The right hand of a life-size greeting figure, held still in front of the body with the other hand laid over it.

- The forearm is a hollow plastic shell. It is 46 mm across at its flat end, with a 3 mm wall and a 30 mm hole on its axis. Behind it, 50 mm of the forearm can be filled with casting resin.
- The hand bends 35 degrees toward its palm from the forearm's axis.
- Fingertips: no more than 160 mm from the wrist.
- The back of the hand stays within 20 mm of the hand's own axis, to clear the other hand.
- Guests will shake or pull it: 200 N at the fingertips, in any direction.
- The surface is painted gloss white, and the palm is hardly seen.
- Needed: 200 a year.

Fingers and thumb make undercuts that would need a costly mould, and 200 a year can't carry one. So the hand is printed in resin, sanded and painted.

The pull decides the wrist. A glued face alone would peel, so a solid peg, 29.7 mm across and 40 mm long, goes through the forearm's hole and is cast in. Pulled sideways at 146 mm, 200 N makes 29 N m, or about 11 MPa in the peg at the wrist. A groove 8 mm wide, cut down to 25 mm, locks the peg in the casting lengthwise. A straight pull puts only about 1 MPa on its shoulder. Peg and groove are round, so they don't stop the hand from turning: 200 N across the bend, 87 mm off the forearm's axis, twists the peg with 17 N m. Only the bond round the peg takes that, at about 0.4 MPa. This is little for casting resin on a clean, rough surface, so the peg is sanded rough and left unpainted.

The peg leaves the wrist's face at the 35 degree bend, so the joint needs no wedge. The palm is hollow with a 2.5 mm wall, which saves resin. Two 3 mm holes on the palm side, out of sight, let the liquid resin drain. The fingers are tapered, round-ended and slightly curled.

The model, in CadQuery:

```python
"""Right hand."""

import math
from functools import cache
from itertools import accumulate
import cadquery as cq

GLUE = 0.15
ARM_TOP, ELBOW, WRIST = (194, 0, 1160), (215, -14, 890), (67, -151, 791)
PRINT_WALL = 2.5
PALM = ((-20, 18, 16, 2), (0, 19, 17, 2), (22, 28, 16, 2.2, 2), (50, 38, 13, 2.5, 2), (78, 38, 12, 2.6, 1, 1), (102, 36, 10, 2.6, 0, 2), (122, 28, 6, 2.4, 1, 4), (134, 18, 3, 2.2, 3, 4))
FINGERS = ((25, 21, 139, 11), (8, 7, 146, 11.5), (-9, -8, 141, 11), (-25, -22, 128, 10))
KNUCKLE_Z, FINGER_CURL = 62, 5
THUMB = ((10, 1, 10), (71, 3, 92), 15, 9)
HAND_TIP = (42, -160, 695)
HAND_ROLL = -12
HAND_PEG_D = 30
HAND_PEG_L = 40
HAND_GROOVE = (25, 20, 28)
HAND_HOLLOW, HAND_DRAIN, HAND_DRAINS_Z = (20, 112), 3, (30, 90)
LEAD = 0.5


def eased(rows, steps):
    """A function of 0..1 that runs smoothly through the rows, and never overshoots them."""
    rates = [[(v - u) / h for u, v in zip(a, b)] for a, b, h in zip(rows, rows[1:], steps)]
    slopes = [rates[0], *([2 * p * q / (p + q) if p * q > 0 else 0 for p, q in zip(a, b)] for a, b in zip(rates, rates[1:])), rates[-1]]
    marks = [0, *accumulate(steps)]

    def row(s):
        k = max([0] + [i for i, m in enumerate(marks[:-1]) if m <= s * marks[-1]])
        t, h = (s * marks[-1] - marks[k]) / steps[k], steps[k]
        return [(1 + 2 * t) * (1 - t) ** 2 * a + t * (1 - t) ** 2 * h * p + t * t * (3 - 2 * t) * b + t * t * (t - 1) * h * q
                for a, b, p, q in zip(rows[k], rows[k + 1], slopes[k], slopes[k + 1])]
    return row


@cache
def profile(rows):
    return eased(rows, [math.hypot(b[0] - a[0], max(abs(b[1] - a[1]), abs(b[2] - a[2]))) for a, b in zip(rows, rows[1:])])


def spot(rows, s, angle):
    """A point of the surface; the angle counts from -y, the back of the hand, toward +x."""
    z, a, b, n, x, y = profile(rows)(s)
    u, v = math.sin(math.radians(angle)), -math.cos(math.radians(angle))
    k = (abs(u) ** n + abs(v) ** n) ** (-1 / n)
    return cq.Vector(x + a * u * k, y + b * v * k, z)


def normal(rows, s, angle):
    return (spot(rows, s, angle + 0.5) - spot(rows, s, angle - 0.5)).cross(spot(rows, s + 0.002, angle) - spot(rows, s - 0.002, angle)).normalized()


def ring(points):
    return cq.Wire.assembleEdges([cq.Edge.makeSpline(points, periodic=True, parameters=list(range(len(points) + 1)))])


def round_about(count=32):
    """Even angles all round, from near +y, the palm's side."""
    return [185 + 360 * k / count for k in range(count)]


def skin(rows, inset=0, count=40, around=32):
    """The smooth solid through the rows, or the one that lies inset inside it; its ends stay level."""
    rings = []
    for k in range(count + 1):
        points = []
        for angle in round_about(around):
            out = normal(rows, k / count, angle)
            if k in (0, count):
                out = cq.Vector(out.x, out.y, 0) * (1 / (1 - out.z ** 2))
            points.append(spot(rows, k / count, angle) - out * inset)
        rings.append(ring(points))
    return cq.Workplane(obj=cq.Solid.makeLoft(rings))


def digit(root, tip, r_root, r_tip):
    """A tapering finger with round ends."""
    root, tip = cq.Vector(*root), cq.Vector(*tip)
    length = (tip - root).Length
    c = math.sqrt(0.5)
    finger = (
        cq.Workplane("XZ")
        .moveTo(0, -r_root)
        .threePointArc((r_root * c, -r_root * c), (r_root, 0))
        .lineTo(r_tip, length - r_tip)
        .threePointArc((r_tip * c, length - r_tip + r_tip * c), (0, length))
        .close()
        .revolve(360, (0, 0, 0), (0, 1, 0))
    )
    place = cq.Location(cq.Plane(origin=root, normal=tip - root))
    return cq.Workplane(obj=finger.val().moved(place))


def hand_peg(play):
    """From the wrist's face along -z."""
    r, (root, start, end) = HAND_PEG_D / 2 - play, HAND_GROOVE
    lead = 2 * LEAD
    return (
        cq.Workplane("XZ")
        .polyline([
            (0, 0), (r, 0), (r, -start), (root / 2, -start), (root / 2, -end), (r, -end),
            (r, -HAND_PEG_L + lead), (r - lead, -HAND_PEG_L), (0, -HAND_PEG_L),
        ])
        .close()
        .revolve(360, (0, 0, 0), (0, 1, 0))
    )


side = -1


def across(x, y, z):
    return (side * x, y, z)


# the wrist's face, square to the forearm, in the hand's own frame
arm_top, elbow, wrist_point = [cq.Vector(*across(*p)) for p in (ARM_TOP, ELBOW, WRIST)]
forearm = wrist_point - elbow
along = cq.Vector(*HAND_TIP) - wrist_point
hand_frame = (
    cq.Location(cq.Plane(origin=wrist_point, xDir=cq.Vector(0, 1, 0).cross(along), normal=along))
    * cq.Location((0, 0, 0), (0, 0, 1), HAND_ROLL)
)
wrist = hand_frame.inverse * cq.Location(
    cq.Plane(origin=wrist_point, xDir=(arm_top - elbow).cross(forearm), normal=forearm)
)

palm = tuple((*r[:4], side * (*r, 0)[4], (*r, 0, 0)[5]) for r in PALM)
hand = skin(palm, 0, 12, 20)
for x0, x1, z1, r in FINGERS:
    hand = hand.union(digit(across(x0, 0, KNUCKLE_Z), across(x1, FINGER_CURL, z1), r, r - 1))
hand = hand.union(digit(across(*THUMB[0]), across(*THUMB[1]), *THUMB[2:]))

# cut off level at the wrist, and the peg set on
hand = hand.intersect(cq.Workplane(cq.Plane(wrist)).rect(1000, 1000).extrude(500))
hand = hand.union(cq.Workplane(obj=hand_peg(GLUE).val().moved(wrist)))

# the hollow and its drains
z0, z1 = HAND_HOLLOW
slab = cq.Workplane("XY", origin=(0, 0, z0)).rect(400, 400).extrude(z1 - z0)
hand = hand.cut(skin(palm, PRINT_WALL, 12, 20).intersect(slab))
drains = (
    cq.Workplane("XZ")
    .pushPoints([(0, z) for z in HAND_DRAINS_Z])
    .circle(HAND_DRAIN / 2)
    .extrude(-PALM[0][2])
)
hand = hand.cut(drains)

result = hand
```
